This panel roofs a nightstand's cupboard and guides the top of its sliding slatted door. Origin: case centre, panel underside; x right, y back, in mm.

- Door guides, up to 6 thick, reach 6.5 up and must run free. Their centre line follows y = -180, turns 94° at radius 56 about (132.5, -124), then runs straight out at the rear.
- A 4 mm wall reaches 4.5 up. Its centre line runs from (178, -121) to (158, 164), then to (103, 164), with the corner rounded to 42.
- Posts fill the corners beyond x ±183, y ±153; the front right one is relieved for the bend, back to x 191 and y -165. Between the posts, the case's side panels stand at x ±212.
- Rails lie 12 up, at y -195 to -177 and 171 to 189. The front one has a 6 mm lip hanging before the panel.
- Runners lie 18 up, with slots for 3.5 mm screws at x ±160, y -63 and 57.
- Screws with 12 mm washers pass upward at x ±132, y -120, 0, 120.
- Humidity 30 to 70%; 200 a year.

A routed groove does the guiding, so the panel is one glued-up acacia board, 18 mm thick to meet the runners, and cut on a CNC router.

The track is 7 mm wide, 1 more than the thickest guide, and 8 deep, which leaves 1.5 above the guides. The wall's groove is 4.5 wide and 5 deep. Round the bend, at least 4 mm of wood stays outside the track.

Front and rear edges are rebated to 12 mm to go under the rails. Above the track only 4 mm remains there, the panel's weakest place.

The grain runs from side to side, so the board swells from front to back. It is glued at the front only, behind the lip, and ends 4 mm short of the back. Four pilot holes, 12 deep, let it hang from the runners' slots. Six 16 mm holes pass the washers and a long driver.

The part in FreeCAD (millimetres):

```python
"""Track panel."""

import FreeCAD as App
import Part
from FreeCAD import Vector
from math import cos, radians, sin, tan

WIDTH = 450
DEPTH = 390
POST = 42
COVER_W = 44
RAIL_T = 18
PLAY = 0.5
SWELL = 2
DECK_T, DECK_EDGE, LIP = 18, 12, 6  # floor and track panel, their rebated edges, and the front rails' lips that hide these
NOTCH_R, NOTCH_GAP, DECK_SWELL = 4, 1, 4  # both are glued at the front only, and swell alike toward the rear
THIN_PLY = 6
STILE_T = 16
DOOR_GAP = 1.5
TRACK_W = 7
TRACK_D, TRACK_GAP, TRACK_LAND = 6.5, 0.3, 4  # how far the guides reach into it, the gap before the slats' tongues, and the wood left round the bend
TURN = 94  # the track turns a little more than square, and runs out past the rear post for feeding the door in
PITCH = 10
BEND_JOINTS = 9  # joints that share the turn
TONGUE_T = 4.5
WALL_INSET, WALL_Y, WALL_R, WALL_END = 9, 164, 42, 103  # centre line of the inner wall, which runs so far behind the slats
WALL_VENEERS, VENEER_T, WALL_SEAT = 8, 0.5, 5
PILOT_D = 2.5
PAN_PILOT_L = 12
TOP_SCREW_X, TOP_SCREWS, ACCESS_D = 132, (-120, 0, 120), 16  # driven from the cupboard through holes in the track panel
PANEL_SCREW_X, PANEL_SCREWS = 160, (-60, 60)  # the track panel hangs from the runners
IN_X, IN_Y = WIDTH / 2 - POST, DEPTH / 2 - POST
SIDE_IN, FRONT_IN, REAR_IN = WIDTH / 2 - RAIL_T, RAIL_T - DEPTH / 2, DEPTH / 2 - THIN_PLY - RAIL_T
RUNNER_L = REAR_IN - FRONT_IN
RUNNER_Y = FRONT_IN + RUNNER_L / 2
FOLD = TURN / BEND_JOINTS
BEND_R = PITCH / 2 / tan(radians(FOLD / 2))
TRACK_R, WALL_T = BEND_R + TONGUE_T + TRACK_GAP - TRACK_W / 2, WALL_VENEERS * VENEER_T
DOOR_X, DOOR_Y = IN_X - COVER_W - DOOR_GAP, STILE_T - DEPTH / 2
BEND_X, BEND_Y = DOOR_X - PITCH / 2, DOOR_Y + BEND_R
SIDES = (-1, 1)
TOP_PILOTS = [(s * TOP_SCREW_X, y) for s in SIDES for y in TOP_SCREWS]
PANEL_PILOTS = [(s * PANEL_SCREW_X, RUNNER_Y + y) for s in SIDES for y in PANEL_SCREWS]


def bend_point(radius, turn, run=0):
    """Point on a bend about the origin that sets out along +x, and so far straight on from there."""
    a = radians(turn)
    return Vector(radius * sin(a) + run * cos(a), run * sin(a) - radius * cos(a), 0)


def groove(radius, turn, before, after, width, depth):
    """Round-ended groove along a bend about the origin, with straight runs before and after it."""
    inner, outer = radius - width / 2, radius + width / 2
    outline = [
        Part.LineSegment(bend_point(outer, 0, -before), bend_point(outer, 0)),
        Part.Arc(bend_point(outer, 0), bend_point(outer, turn / 2), bend_point(outer, turn)),
        Part.LineSegment(bend_point(outer, turn), bend_point(outer, turn, after)),
        Part.Arc(
            bend_point(outer, turn, after),
            bend_point(radius, turn, after + width / 2),
            bend_point(inner, turn, after),
        ),
        Part.LineSegment(bend_point(inner, turn, after), bend_point(inner, turn)),
        Part.Arc(bend_point(inner, turn), bend_point(inner, turn / 2), bend_point(inner, 0)),
        Part.LineSegment(bend_point(inner, 0), bend_point(inner, 0, -before)),
        Part.Arc(
            bend_point(inner, 0, -before),
            bend_point(radius, 0, -before - width / 2),
            bend_point(outer, 0, -before),
        ),
    ]
    wire = Part.Wire([curve.toShape() for curve in outline])
    return Part.Face(wire).extrude(Vector(0, 0, depth))


def track_groove():
    """Along the front, round the bend, and out along the right side."""
    return groove(
        TRACK_R, TURN, BEND_X + IN_X + TRACK_W, DEPTH / 2 - BEND_Y, TRACK_W, TRACK_D + DOOR_GAP
    ).translated(Vector(BEND_X, BEND_Y, 0))


def wall_groove():
    """From just before the end of the door's bend, along the track and round the rear corner."""
    start = Vector(BEND_X, BEND_Y, 0) + bend_point(BEND_R - WALL_INSET, TURN, -SWELL)
    corner_x = start.x + (WALL_Y - start.y) / tan(radians(TURN))
    setback = WALL_R * tan(radians((180 - TURN) / 2))
    before = (WALL_Y - start.y) / sin(radians(TURN)) - setback
    centre_x = corner_x - setback
    return (
        groove(WALL_R, 180 - TURN, before, centre_x - WALL_END, WALL_T + PLAY, WALL_SEAT)
        .rotated(Vector(0, 0, 0), Vector(0, 0, 1), TURN)
        .translated(Vector(centre_x, WALL_Y - WALL_R, 0))
    )


def deck_blank():
    """The panel at full thickness, notched for the posts."""
    front, rear = LIP - DEPTH / 2, REAR_IN + RAIL_T - DECK_SWELL
    middle = Part.makeBox(
        2 * (SIDE_IN - PLAY),
        2 * IN_Y - NOTCH_GAP - DECK_SWELL,
        DECK_T,
        Vector(PLAY - SIDE_IN, NOTCH_GAP - IN_Y, 0),
    )
    bend = Part.makeCylinder(TRACK_R + TRACK_W / 2 + TRACK_LAND, DECK_T, Vector(BEND_X, BEND_Y, 0))
    blank = Part.makeBox(
        2 * (IN_X - NOTCH_GAP), rear - front, DECK_T, Vector(NOTCH_GAP - IN_X, front, 0)
    )
    blank = blank.fuse(middle).fuse(bend).removeSplitter()
    inside_corners = [
        edge
        for edge in blank.Edges
        if edge.BoundBox.ZLength > DECK_T / 2
        and abs(edge.CenterOfMass.x) < SIDE_IN - 10
        and front + 10 < edge.CenterOfMass.y < rear - 10
    ]
    return blank.makeFillet(NOTCH_R, inside_corners)


# edge-glued boards with the grain from side to side, drawn as one
rebates = [
    Part.makeBox(WIDTH, RAIL_T, 2 * (DECK_T - DECK_EDGE), Vector(-WIDTH / 2, y, DECK_EDGE))
    for y in (FRONT_IN - RAIL_T, REAR_IN - DECK_SWELL)
]
panel = deck_blank().cut(rebates).cut(track_groove()).cut(wall_groove())

holes = [
    Part.makeCylinder(PILOT_D / 2, PAN_PILOT_L, Vector(x, y, DECK_T - PAN_PILOT_L))
    for x, y in PANEL_PILOTS
]
holes += [Part.makeCylinder(ACCESS_D / 2, DECK_T, Vector(x, y, 0)) for x, y in TOP_PILOTS]
ceiling = panel.cut(holes).removeSplitter()

result = ceiling
Part.show(result)
```
